This coloured cover goes round the whole waist of a carrier vehicle and holds other covers. From the vehicle's middle, x forward, y left, z from the floor:

- Skin: arcs of 392 at both ends, sides at 308, corners of 100, at z 66; leans in 2 degrees upward. Height z 67 to 221.
- Four posts with M6 threads end at z 218, at (130, ±264) and (-204, ±254).
- Front panel: fills the front above z 107, 506 wide there; tabs screwed down at (360, ±66), (294, ±222).
- Charging block: rear, above z 190, 140 wide there; screws at (-346, ±45).
- Rear panel: up to z 139, 410 wide at the top.
- Front skirt: below the ring; its middle rises into the ring up to z 74, 138 wide there and 156 at z 66.
- Fuse hatch: left side, x -140, 94 wide, above z 160.
- Wheel arches: radius 83 about x 0, z 75.
- A 19 mm push button above each wheel, z 190.

It must lift off over the wiring. Expect kicks. 1,500 a year.

I keep it as one closed ring. Two halves would need joints just where it is narrow, and a ring drops over the finished wiring in one move. PC-ABS is tough enough for kicks and is coloured right through, so scratches don't show.

The openings break the ring only from above or from below, never through. That leaves 51 mm of height between rear panel and charging block, 63 above the wheel arches and about 33 at the narrowest place in front.

The wall is 3. A flange turns 11 inward at the top and stiffens the long sides, and lugs on it rest on the four posts. Flanges at z 107 and z 190 carry the front panel and the charging block, on raised pads with pillars below for self-tapping screws.

It is moulded upright through a star of runners in the middle, which is routed off. The two 19.2 button holes are drilled afterwards, since they lie across the mould's pull.

CAD program (FreeCAD, mm):

```python
"""Band."""

import math
import FreeCAD as App
import Part
from FreeCAD import Vector

body_r, body_half, corner_r = 392, 308, 100  # plan at the waist: the ends are arcs about the centre
lean = 2  # the sides lean in by this angle
wall, seam = 3, 1.2  # the seams, which are the gaps to the neighbouring covers, take up the scatter of the posts, the mouldings and the cast rim on which the skirts stand
inner_r = wall / 2
rim_z = 40
waist_z = 66
band_z = 221
roof_z = 277
arch_r = 83
panel_z, panel_low, panel_high = 107, 253, 277  # front panel: lower edge, half widths below and above
chin = [(-78, waist_z), (78, waist_z), (69, 74), (-69, 74)]  # where the front skirt rises into the band
side_button_z = 190
rear_z, rear_low, rear_high = 139, 213, 205  # rear panel: upper edge, half widths below and above
charge_half = [(70, 190), (86, band_z), (70, roof_z)]
hatch_x = -140
hatch_z = 160
hatch_half = 47
button_hole = 19.2
tab_pads = {1: seam + 0.3, -1: seam + 0.1}
posts = [(x, way * y) for x, y in ((130, 264), (-204, 254)) for way in (1, -1)]
panel_screws = [(x, way * y) for x, y in ((360, 66), (294, 222)) for way in (1, -1)]
charge_screws = [(-346, 45), (-346, -45)]
wheel_d = 150
axle_z = wheel_d / 2
shut_off = 3.5  # lean of the faces on which the halves of a mould shut
clear = {3: 3.4, 4: 4.5, 5: 5.5, 6: 6.6, 8: 9}
UP = Vector(0, 0, 1)


def slope(angle):
    return math.tan(math.radians(angle))


def polar(r, angle, about=(0, 0)):
    return about[0] + r * math.cos(math.radians(angle)), about[1] + r * math.sin(math.radians(angle))


def holes(points, z, d, depth):
    """Plain holes down from each point at the given height."""
    return [Part.makeCylinder(d / 2, depth, Vector(x, y, z - depth)) for x, y in points]


def lobe(circles, z):
    """The outline stretched round circles (x, y, r), which are given anticlockwise."""
    pairs = list(zip(circles, [*circles[1:], circles[0]]))
    normals = [math.degrees(math.atan2(b[1] - a[1], b[0] - a[0]) - math.acos((a[2] - b[2]) / math.dist(a[:2], b[:2]))) for a, b in pairs]
    edges = []
    for k, (a, b) in enumerate(pairs):
        start = normals[k - 1]
        edges.append(Part.makeCircle(a[2], Vector(a[0], a[1], z), UP, start, start + (normals[k] - start) % 360))
        edges.append(Part.makeLine(Vector(*polar(a[2], normals[k], a), z), Vector(*polar(b[2], normals[k], b), z)))
    return Part.Wire(edges)


def barrel(radius, half, corner, z):
    """Two straight sides closed by an arc about the centre at each end, with rounded corners."""
    angle = math.degrees(math.asin((half - corner) / (radius - corner)))
    edges = []
    for heading in (0, 180):
        first = polar(radius - corner, heading - angle)
        last = polar(radius - corner, heading + angle)
        following = polar(radius - corner, heading + 180 - angle)
        edges += [
            Part.makeCircle(corner, Vector(*first, z), UP, heading - 90, heading - angle),
            Part.makeCircle(radius, Vector(0, 0, z), UP, heading - angle, heading + angle),
            Part.makeCircle(corner, Vector(*last, z), UP, heading + angle, heading + 90),
            Part.makeLine(Vector(*polar(corner, heading + 90, last), z), Vector(*polar(corner, heading + 90, following), z)),
        ]
    return Part.Wire(edges)


def inset_at(z):
    return (z - waist_z) * slope(lean)


def plan(inset, z):
    return barrel(body_r - inset, body_half - inset, corner_r - inset, z)


def hull(low, high, depth=0):
    """The body between two heights, the given depth below its skin."""
    return Part.makeLoft([plan(inset_at(z) + depth, z) for z in (low, high)], True, True)


def both(half):
    """A symmetric figure from its (y, z) corners on the left, given from below."""
    return [*half, *[(-y, z) for y, z in reversed(half)]]


def figure(points, radius, x, inner=0):
    """A figure across X from its (y, z) corners, anticlockwise; outer corners get the radius, inner ones their own."""
    corners = [Vector(x, y, z) for y, z in points]
    arcs = []
    for before, here, after in zip([corners[-1], *corners], corners, [*corners[1:], corners[0]]):
        a, b = (here - before).normalize(), (after - here).normalize()
        r = radius if a.cross(b).x > 0 else inner
        turn = a.getAngle(b)
        reach = r * math.tan(turn / 2)
        middle = here + (b - a).normalize() * (r / math.cos(turn / 2) - r)
        arcs.append((here - a * reach, middle, here + b * reach))
    edges = []
    for arc, following in zip(arcs, [*arcs[1:], arcs[0]]):
        edges.append(Part.Arc(*arc).toShape())
        edges.append(Part.makeLine(arc[2], following[0]))
    return Part.Face(Part.Wire(edges))


def prism(points, start, end, radius, inner=0):
    """That figure drawn along X."""
    return figure(points, radius, start, inner).extrude(Vector(end - start, 0, 0))


def finger(point, r):
    """Circles for a lug that reaches from the side wall in to a screw."""
    x, y = point
    return [(x, y, r), (x, math.copysign(body_half, y), r + 4) if abs(x) < 220 else (*polar(body_r, math.degrees(math.atan2(y, x))), r + 4)]


rear_shape = both([(rear_low + 1, waist_z - 10), (rear_high, rear_z)])
ledge = 11  # the band's flanges


def front_notch():
    return prism(both([(panel_low, panel_z), (panel_high, band_z), (panel_high + 22, band_z), (panel_high + 22, band_z + 30)]), 230, 420, 12, inner=6)


def rear_notch():
    return prism(rear_shape, -280, -420, 8)


def charge_notch():
    return prism(both([charge_half[0], (charge_half[1][0] + 8, band_z + 15)]), -325, -420, 8)


def hatch_notch():
    notch = prism(both([(hatch_half, hatch_z), (hatch_half + (band_z + 15 - hatch_z) * slope(shut_off), band_z + 15)]), body_half - 25, body_half + 10, 6)
    return notch.rotated(Vector(0, 0, 0), UP, 90).translated(Vector(hatch_x, 0, 0))


def chin_notch():
    return prism(both([(chin[1][0] + 9, waist_z - 8), chin[2]]), 360, 420, 3)


def arch():
    y = -body_half - 20
    right, top, left = [Vector(x, y, z) for x, z in (polar(arch_r, angle, (0, axle_z)) for angle in (2, 90, 178))]
    crown = Part.Arc(right, top, left).toShape()
    foot = Part.makePolygon([left, Vector(-arch_r - 2, y, rim_z), Vector(arch_r + 2, y, rim_z), right])
    return Part.Face(Part.Wire([crown, *foot.Edges])).extrude(Vector(0, -2 * y, 0))


def band_moulding():
    """The orange ring. Flanges and lugs inside it carry the front panel and the charge housing, and hang it on the posts."""
    top = band_z - wall
    band = hull(waist_z + seam, band_z).cut(hull(waist_z - 1, top, wall))
    band = band.makeFillet(inner_r, [e for e in band.Edges if all(abs(v.Z - top) < 0.01 for v in e.Vertexes)])
    band = band.cut(Part.Face(plan(inset_at(band_z) + ledge, top - 1)).extrude(Vector(0, 0, wall + 2)))
    band = band.cut([front_notch(), rear_notch(), charge_notch(), hatch_notch(), chin_notch(), arch()]).removeSplitter()
    for z, points, way, half in ((band_z, posts, 0, 0), (panel_z, panel_screws, 1, panel_low - 14), (charge_half[0][1], charge_screws, -1, charge_half[0][0] - 10)):
        pieces = [Part.Face(lobe(finger(point, 7 if way else 9), z - wall)).extrude(Vector(0, 0, wall)) for point in points]
        if way:
            flange = Part.makeBox(140, 2 * half, wall, Vector(min(way * 280, way * 420), -half, z - wall))
            flange = flange.cut(Part.Face(plan(inset_at(z) + ledge, z - wall)).extrude(Vector(0, 0, wall)))
            pieces = [flange, *pieces]
        shelf = pieces[0].multiFuse(pieces[1:]).removeSplitter()
        shelf = shelf.common(hull(z - wall - 1, z + 1, wall / 2))
        band = band.fuse(shelf).removeSplitter()
        if way:
            # the hollow corner between the flange's underside and the wall
            skin_r = body_r - inset_at(z - wall) - wall
            corner = [e for e in band.Edges if all(abs(v.Z - z + wall) < 0.01 and abs(math.hypot(v.X, v.Y) - skin_r) < 0.05 and v.X * way > 0 for v in e.Vertexes)]
            band = band.makeFillet(inner_r, corner)
            bosses = [Part.makeCone(3.6, 3.6 + (12 - wall) * slope(1), 12 - wall, Vector(x, y, z - 12)) for x, y in points]
            pads = [Part.makeCylinder(5, tab_pads[way], Vector(x, y, z)) for x, y in points]
            band = band.multiFuse(bosses + pads).removeSplitter()
            band = band.cut(holes(points, z + tab_pads[way], 3, 15))
    return band.cut(holes(posts, band_z, clear[6], wall))


def side_hole(side):
    place = Vector(0, side * (body_half - inset_at(side_button_z)), side_button_z)
    way = Vector(0, side, slope(lean)).normalize()
    return Part.makeCylinder(button_hole / 2, wall + 2, place + way, way * -1)


result = band_moulding().cut([side_hole(side) for side in (1, -1)]).removeSplitter()
Part.show(result)
```
